- Closes the front of a vane motor and holds its front bearing. Datum: the cylinder's front face; distances run forward, angles clockwise seen from the rear, from the dowel.
- The rotor (23 mm, 22,000 rpm) ends 0.04 mm behind the datum. A spacer of 12 mm diameter turns with it and passes through this part.
- Bearing 10 × 22 × 6 at 3 to 9; its outer ring must slide. A wave washer behind it needs 1 mm and pushes with 30 N.
- A flat spacer bears on the front at 9.5.
- Barrel bore 36.5. Dowel of 2 mm, 15.2 off the axis.
- About 35 l/min of air leaks past the rotor's end. It must reach a 3 mm hole in the cylinder, 14.3 off the axis at 343°, and not press on the bearing's seal.
- Clamp force 5 kN. 400 a year.

With 0.04 mm between plate and rotor, a touch must be expected some day, so the plate is phosphor bronze against hardened steel.

The bearing seat is 22.01 mm, a sliding fit, and 7.5 mm deep. That holds the bearing, the wave washer's 1 mm and half a millimetre of float. A web of 2 mm remains toward the rotor, with a 12.2 mm hole for the turning spacer. Rim and seat are turned in one chucking, since the rim in the barrel places the rotor; the seat keeps within a 0.02 mm zone.

The leaking air is caught behind the bearing. A 3 mm hole, drilled in from the rim, opens the washer's room, and a second one from the rear face meets it in line with the cylinder's vent. The barrel covers the open end at the rim. The cross hole leaves 1 mm of metal under the running face.

The part in build123d (millimetres):

```python
"""Front plate. z = 0 is its front face and z runs to the rear, so the cylinder's front face lies at z = 9.5. The dowel is on +x."""

import math
from build123d import *

EDGE = 0.3  # broken edge
SLIP = 0.03  # play of a located piece
SEAT_FIT = 0.01  # a bearing seat is so much over size where its ring slides (H7), and under where it is pressed (M7)
FRONT_BEARING = (10, 22, 6)  # 6900 with light-contact seals, which part the gear's grease from the motor's air
BARREL_BORE = 36.5
VENT_D, VENT_R, VENT_ANGLE, VENT_MOUTH_R = 3, 14.3, 343, 7.8  # lets leak air out from behind the front bearing to the cylinder's vent; the cross hole is drilled in to the last radius
PLATE_WEB = 2
SPACER_PLAY = 0.2
FRONT_SPACER_D, FRONT_FLOAT = 12, 0.5  # the front bearing slides in its seat, with so much room ahead of it
WAVE_ROOM = 1
FRONT_DOWEL = (2, 18, 15.2, 3.5)  # diameter, length, radius (1.5 d inside the rim), length in the cylinder
DOWEL_PLAY = 0.1
FRONT_SEAT_L = FRONT_FLOAT + FRONT_BEARING[2] + WAVE_ROOM
FRONT_PLATE_L = FRONT_SEAT_L + PLATE_WEB
STACK_D = BARREL_BORE - SLIP


def tan(degrees):
    return math.tan(math.radians(degrees))


def polar(r, clock, centre=(0, 0)):
    return (centre[0] + r * math.cos(math.radians(clock)), centre[1] - r * math.sin(math.radians(clock)))


def point_length(d, angle=118):
    """Length of a drill's point."""
    return d / 2 / tan(angle / 2)


def chamfered(corners):
    """The closed contour as (diameter, z), with its chamfers cut."""
    points = []
    for k, (d, z, *size) in enumerate(corners):
        if not size:
            points.append((d, z))
            continue
        for other in (corners[k - 1], corners[(k + 1) % len(corners)]):
            share = size[0] / math.hypot((other[0] - d) / 2, other[1] - z)
            points.append((d + (other[0] - d) * share, z + (other[1] - z) * share))
    return points


def half_section(outside, inside=None):
    """The face to revolve between two contours, both from front to rear."""
    inside = inside or [(0, outside[0][1]), (0, outside[-1][1])]
    with BuildSketch(Plane.XZ) as section:
        Polygon(*[(d / 2, z) for d, z in chamfered(inside + outside[::-1])], align=None)
    return section.sketch


def plain(d, length, edge=0):
    """Contour of a plain round or bore."""
    return [(d, 0, edge), (d, length, edge)] if edge else [(d, 0), (d, length)]


def drilled(d, depth):
    """A drilled hole with its point, down from z = 0."""
    with BuildPart() as hole:
        revolve(half_section([(d, -depth), (d, 0)], [(0, -depth - point_length(d)), (0, 0)]), Axis.Z)
    return hole.part


VENT = polar(VENT_R, VENT_ANGLE)
FRONT_SEAT_D = FRONT_BEARING[1] + SEAT_FIT
FRONT_PLATE = (plain(STACK_D, FRONT_PLATE_L, EDGE), [
    (FRONT_SEAT_D, 0, EDGE), (FRONT_SEAT_D, FRONT_SEAT_L), (FRONT_SPACER_D + SPACER_PLAY, FRONT_SEAT_L, EDGE), (FRONT_SPACER_D + SPACER_PLAY, FRONT_PLATE_L)])
WAVE_MIDDLE = FRONT_SEAT_L - WAVE_ROOM / 2
VENT_RIM, VENT_CROSS_DEPTH = (*polar(STACK_D / 2, VENT_ANGLE), WAVE_MIDDLE), STACK_D / 2 - VENT_MOUTH_R

with BuildPart() as plate:
    revolve(half_section(*FRONT_PLATE), Axis.Z)
    with Locations(Plane(VENT_RIM, z_dir=(*polar(1, VENT_ANGLE), 0))):
        add(drilled(VENT_D, VENT_CROSS_DEPTH), mode=Mode.SUBTRACT)
    with Locations((*VENT, FRONT_PLATE_L)):
        add(drilled(VENT_D, FRONT_PLATE_L - WAVE_MIDDLE), mode=Mode.SUBTRACT)
    with Locations((FRONT_DOWEL[2], 0)):
        Hole((FRONT_DOWEL[0] + DOWEL_PLAY) / 2)

result = plate.part
```
